On the back of a powered glove, an air line arriving from the wrist must feed two finger actuators, whose inlets lie 43 to 51 mm ahead and 21 to 26 mm apart. The fitting sits on the rear bar of a stiff hand plate. Datum is the centre of a slot in the bar's top, 4.3 mm long (along the hand) and 3.5 mm wide, right through 6.5 mm of plastic. The top is arched across the hand to 52 mm radius. The bar ends 5.2 mm ahead of the datum, where a strap must be threaded, so the body stays behind that. To the rear it reaches at least 3.8 mm from the datum, and that edge is rounded to 0.8 mm. All three openings take brass barbs with plain ends 2.7 mm in diameter and 3.5 mm long, for 4 mm tube that may be pushed fully on. Relief pressure is 1.65 bar; the tubes tug and twist as fingers move. Make 40 a year.

The fitting must branch the air and also stand firm, because two springy tubes pull on it. I print it in resin as one piece, airtight, passages and foot together; it stands on its stem so they drain.

A peg 4 × 3.2 mm and 3 mm long drops into the slot with 0.15 mm a side for epoxy. Being oblong, it also stops the fitting turning once the epoxy is hard; until then the play lets it turn 22° either way, so the arms must be aimed and held while it sets. Round it a foot 8 × 5 mm rests on the bar; over that width the arch falls away by only 0.06 mm, which the glue fills. The foot's rear end may hang up to 1.2 mm past the bar's edge, but at least 6 mm of its length bears. The foot holds the air axis 3.3 mm up, so the 6 mm stem clears the bar.

The arms spread 26° to each side, toward the two inlets, and put the mouths 7.5 mm apart, so 4 mm tubes fit side by side when pushed home. The junction lies 5.3 mm behind the peg, and the arms then end 3.6 mm ahead of it, short of the strap. Sockets are 3 mm wide with 1.3 mm of wall.

CAD program (build123d, mm):

```python
"""Plate split. The origin is where the air passages meet, 5.3 mm behind the slot's centre and 3.3 mm above the bar's top; x runs forward along the hand, z up."""

from typing import NamedTuple
from build123d import *

AIR_D = 1.5  # through barbs and Y-pieces
BARB_D = 2.7
BARB_IN = 3.5
BARB_LEAD = 0.3
GLUE_GAP = 0.3  # across a socket or slot, for epoxy


class Wye(NamedTuple):
    stem_d: float
    stem: float
    arm_d: float
    arm: float
    spread: float  # degrees to each side


PLATE_Y = Wye(6, 4.5, 5.6, 8.5, 26)
CROTCH_SINK = 0.1  # only on a fitting without a foot: a web fills its fork to within this of the arms
SPLIT_LIFT = 3.3  # of a plate split's axis over the rear bar
PEG_X, PEG_L, PEG_W, PEG_H, FOOT_L, FOOT_W = 5.3, 4, 3.2, 3, 8, 5
DOWN = (Align.CENTER, Align.CENTER, Align.MAX)


def ports(y):
    """Stem, left arm, right arm; z points out of each mouth."""
    return [Pos(-y.stem, 0) * Rot(0, -90, 0), *(Rot(0, 0, way * y.spread) * Pos(y.arm, 0) * Rot(0, 90, 0) for way in (1, -1))]


y = PLATE_Y
footed = True

stem, *arms = ports(y)
socket = (BARB_D + GLUE_GAP) / 2
with BuildPart() as body:
    with BuildSketch() as half:
        with Locations((-y.stem, 0)):
            Rectangle(y.stem + y.stem_d / 2, y.stem_d / 2, align=Align.MIN)
        fillet(half.vertices().group_by(Axis.X)[-1].sort_by(Axis.Y)[-1], y.stem_d / 2 - 0.2)
    revolve(axis=Axis.X)
    with Locations(*arms):
        Cone(y.stem_d / 2 - 0.15, y.arm_d / 2, y.arm, align=DOWN)
    if footed:
        with BuildSketch(Plane((PEG_X - 1, 0, 0))):
            SlotOverall(FOOT_L, FOOT_W)
        extrude(amount=-SPLIT_LIFT)
        with BuildSketch(Plane((PEG_X, 0, -SPLIT_LIFT))):
            SlotOverall(PEG_L, PEG_W)
        extrude(amount=-PEG_H)
        chamfer(body.faces().sort_by(Axis.Z)[0].edges(), BARB_LEAD)
    else:
        with BuildSketch():
            Polygon((0, 0), *[(arm.position.X - CROTCH_SINK, arm.position.Y) for arm in arms[::-1]], align=None)
        extrude(amount=y.arm_d / 2 - CROTCH_SINK, both=True)
    Sphere(AIR_D / 2 + 0.1, mode=Mode.SUBTRACT)
    for port, run in zip((stem, *arms), (y.stem, y.arm, y.arm)):
        with Locations(port):
            Cylinder(AIR_D / 2, run, align=DOWN, mode=Mode.SUBTRACT)
            Cylinder(socket, BARB_IN, align=DOWN, mode=Mode.SUBTRACT)
            Cone(socket, socket + BARB_LEAD, BARB_LEAD, align=DOWN, mode=Mode.SUBTRACT)

result = body.part
```
